Filters, vents, level senders and drain plugs all screw into the oil and fuel tanks of our slope carrier. The tanks are 1.9 mm mild steel sheet, too thin for a thread, so each fitting needs a socket. There are 13 on a machine, 780 a year, and one design should serve them all.

The fittings have an M22 × 1.5 stud 14 mm long and seal on a flat face; their hexagons are up to 30 mm across flats. The sheet has a 28.4 mm hole for each socket. The closest two are 52 mm apart. Under the tank, the drain's socket stands over a 50 mm opening in the hull's floor, 15 mm below the sheet, and a key must reach the plug.

The joint must be tight against oil and diesel, and a filter of about 1 kg shakes on top of it.

It has to be welded tight to mild steel sheet and hold a thread, so it is turned from S235 bar and tapped M22 × 1.5 right through.

The body is 36 mm in diameter and 16 mm high. With the spigot the thread is 19 mm long, so a 14 mm stud never bottoms before its seal is tight. A 1 mm chamfer leaves a flat face 34 mm across for the seals. Two bodies 52 mm apart keep 16 mm between them for the weld, and the drain's socket fits the 50 mm opening with 7 mm all round.

Below the body, a spigot of 28 mm diameter and 3 mm length drops into the sheet's 28.4 mm hole. It centres the socket without a jig, and the shoulder sits flat on the sheet while it is welded round.

The part in build123d (millimetres):

```python
"""Tank socket."""

import math
from functools import cache
from build123d import *

def ring(points):
    return list(zip(points, points[1:] + points[:1]))


def outline(corners, r=0):
    """A face through the corners (x, y), rounded by r; a corner (x, y, radius) has its own rounding."""
    points, edges, turns = [Vector(*c[:2]) for c in corners], [], []
    for k, p in enumerate(points):
        radius = corners[k][2] if len(corners[k]) > 2 else r
        a, b = (points[k - 1] - p).normalized(), (points[(k + 1) % len(points)] - p).normalized()
        half = math.radians(a.get_angle(b)) / 2
        back = radius / math.tan(half) if radius and half < 1.57 else 0
        turns.append((p + a * back, p + b * back, p + (a + b).normalized() * (radius / math.sin(half) - radius) if back else None))
    for (start, end, crown), following in ring(turns):
        if crown is not None:
            edges.append(Edge.make_three_point_arc(start, crown, end))
        if (following[0] - end).length > 1e-6:
            edges.append(Edge.make_line(end, following[0]))
    face = Face(Wire(edges))
    return face if face.normal_at().Z > 0 else -face


def half_section(corners):
    """The section (radius, z) of a turned piece."""
    return Plane.XZ * outline(corners)


SOCKET_H = 16
SOCKET_PORT = 22


@cache
def make_tank_socket():
    with BuildPart() as socket:
        revolve(half_section([(SOCKET_PORT / 2, -3), (14, -3), (14, 0), (18, 0), (18, SOCKET_H - 1), (17, SOCKET_H), (SOCKET_PORT / 2, SOCKET_H)]), Axis.Z)  # M22 x 1.5 port
    return socket.part


result = make_tank_socket()
```
